- Purpose: hides the tail-side half of a lifting arm in an open stage book, and looks like a torn page.
- Datum: X from the leaf's back edge, Y from its tail edge, on an A4 leaf.
- The arm is 18 mm wide, centred on Y 148.5. It stands 8.9 mm above the page at X 0, sinks level with it near X 72, and ends under the page at about X 120.
- A thin page lies on it, open from Y 134.5 to 165 up to X 75, and from Y 110 to 169 between X 75 and X 171. The stiff layer over that page is open from Y 99 to 196 up to X 75, and beyond that like the page. Elsewhere all three are glued together, save at two hollows that lighten the stiff layer and leave walls 6 mm wide.
- A second torn sheet covers the head side. Beyond X 75 it begins at Y 145.4; before that its ragged edge lies between Y 144 and 165.
- As the book shuts, the arm's tip pushes the paper up by as much as 18° between X 75 and X 171. Up to X 75 the arm swings right out of the page: with the leaf upright, its underside is over 25 mm above the page at X 40.
- Yearly need: one, for 200 closings.

It has to pass for a page, so it is a single sheet 0.2 mm thick, covering the leaf from the tail edge to the arm. Past X 75 it ends in a seam at Y 145, over the arm; before that it ends in a ragged edge beside the arm. The laser cuts the ragged edge along with the outline.

Near the back the paper must rise beside the arm. One slanting crease, from Y 101 at the back edge to Y 131 at X 75, turns it up by 14°. It is pressed over a former. At X 0 the torn edge is (137.5 - 101) x cos 21.8° = 33.9 mm from that crease, which lifts it 33.9 x sin 14° = 8.2 mm, nearly the height of the arm.

This part of the paper can't lie on the arm, for it wouldn't stay there as the book shuts. With its edge at Y 143.7, at X 40, it would reach only (143.7 - 117) x cos 21.8° = 24.8 mm from the slanting crease. The whole arm rises higher than that, so the edge would slip off, end under the arm, and have to be laid back by hand at each opening. A sheet long enough to follow the arm would foul its hinge in the shut book. So the torn edge stays between Y 136 and Y 138, at least 1.5 mm short of the arm's side at Y 139.5, and the arm passes it freely.

The arm's top then needs paper of its own. The arm's designer is asked for a strip of the same 0.2 mm sheet, glued over the arm's top and down its tail side, from X -5 to X 85 as the book lies open. It moves with the arm, and is long enough that the paper past X 75 never meets its ends as the arm slides under. If the slanting crease sinks with use, the arm's side shows paper too.

Past X 75 the paper has to move at each closing. Slits 0.4 mm wide at X 75 and along Y 110 free a tongue that stays attached at X 171, so it bends up over the tip without tearing.

The part in build123d (millimetres):

```python
"""Tail flap. It lies face down: what rises from the page in the open book points to -Z here."""

import math
from build123d import *

PAGE_W = 210
PAD_LEAF_T = 0.3
FLAP_T = 0.2
WELL_X = 75
STEM_X = 171
STEM_Y0 = 110
SEAM_Y, TEAR = 145, 0.4
# The torn edge stays clear of the arm, whose side is at Y 139.5
TAIL_TEAR = [(3.5, 137.5), (5, 136), (14, 138), (26, 136.5), (33, 138), (41, 136), (61, 137.5), (WELL_X, 136)]
LIFT_R = 4
TAIL_LIFT = ((0, 101), (WELL_X, 131), 14)


def corners(x0, y0, x1, y1):
    return [(x0, y0), (x1, y0), (x1, y1), (x0, y1)]


def outline(*shapes):
    """A sketch of one or more polygons."""
    with BuildSketch() as sketch:
        for points in shapes:
            with BuildLine():
                left_handed = sum(a[0] * b[1] - a[1] * b[0] for a, b in zip(points, points[1:] + points[:1])) < 0
                Polyline(*(points[::-1] if left_handed else points), close=True)
            make_face()
    return sketch.sketch


def creased(blank, thickness, creases):
    """A flat sheet, bent along creases in any direction: start, end, inner radius and angle. What lies to their left turns up."""
    panels, bends = [(blank.face(), Location())], []
    for start, end, radius, angle in creases:
        run, middle = Vector(*end) - Vector(*start), radius + thickness / 2
        line, width = Plane(Vector(*start) + run / 2, x_dir=run, z_dir=(0, 0, 1)).location, middle * math.radians(abs(angle))
        zone = line * Rectangle(run.length + 2 * thickness, width).face()
        face, place = panels.pop(max(range(len(panels)), key=lambda k: (panels[k][0].area - sum(f.area for f in panels[k][0].cut(zone).faces()))))
        axis = Pos(0, -width / 2, thickness / 2 + math.copysign(middle, angle))

        def bent(part):
            return place * line * axis * Rot(angle * part, 0, 0) * axis.inverse() * Pos(0, -width * part, 0)

        for side in face.cut(zone).faces():
            beyond = side.distance_to(zone.edges().sort_by(Axis((0, 0, 0), run.rotate(Axis.Z, 90)))[-1]) < 1e-4
            panels.append((side, bent(1) * line.inverse() if beyond else place))
        steps = 2 * math.ceil(abs(angle) / 30)
        for band in (line.inverse() * band for band in face.intersect(zone).faces()):
            ends = [[v.X for v in band.vertices().sort_by(Axis.X) if abs(v.Y - y) < 1e-4] for y in (-width / 2, width / 2)]
            sections = []
            for part in (k / steps for k in range(steps + 1)):
                x0, x1 = (ends[0][k] + (ends[1][k] - ends[0][k]) * part for k in (0, -1))
                sections.append(bent(part) * Wire.make_polygon([(x, width * (part - 0.5), z) for x, z in corners(x0, 0, x1, thickness)]))
            bends += [Solid.make_loft(sections[k:k + 3]) for k in range(0, steps, 2)]
    with BuildPart() as sheet:
        add([*bends, *(place * Solid.extrude(face, (0, 0, thickness)) for face, place in panels)])
    return sheet.part


def lift(crease, radius):
    """The paper rises toward the arm from one slanting crease."""
    return (*crease[:2], radius, -crease[2])


def flap_blank(torn, edge, seam, side):
    """Half a leaf, from its head or tail edge to the torn edge beside the arm and the seam over it. Past WELL_X a tongue is cut free between the seam and the slit at side; it stays attached at STEM_X."""
    inward = math.copysign(TEAR, seam - side)
    return outline([(0, edge), (0, torn[0][1]), *torn, (WELL_X, side), (STEM_X, side), (STEM_X, side + inward),
                    (WELL_X + TEAR, side + inward), (WELL_X + TEAR, seam), (PAGE_W, seam), (PAGE_W, edge)])


TAIL_FLAP = flap_blank(TAIL_TEAR, 0, SEAM_Y, STEM_Y0), FLAP_T, [lift(TAIL_LIFT, LIFT_R + PAD_LEAF_T)]

result = creased(*TAIL_FLAP)
```
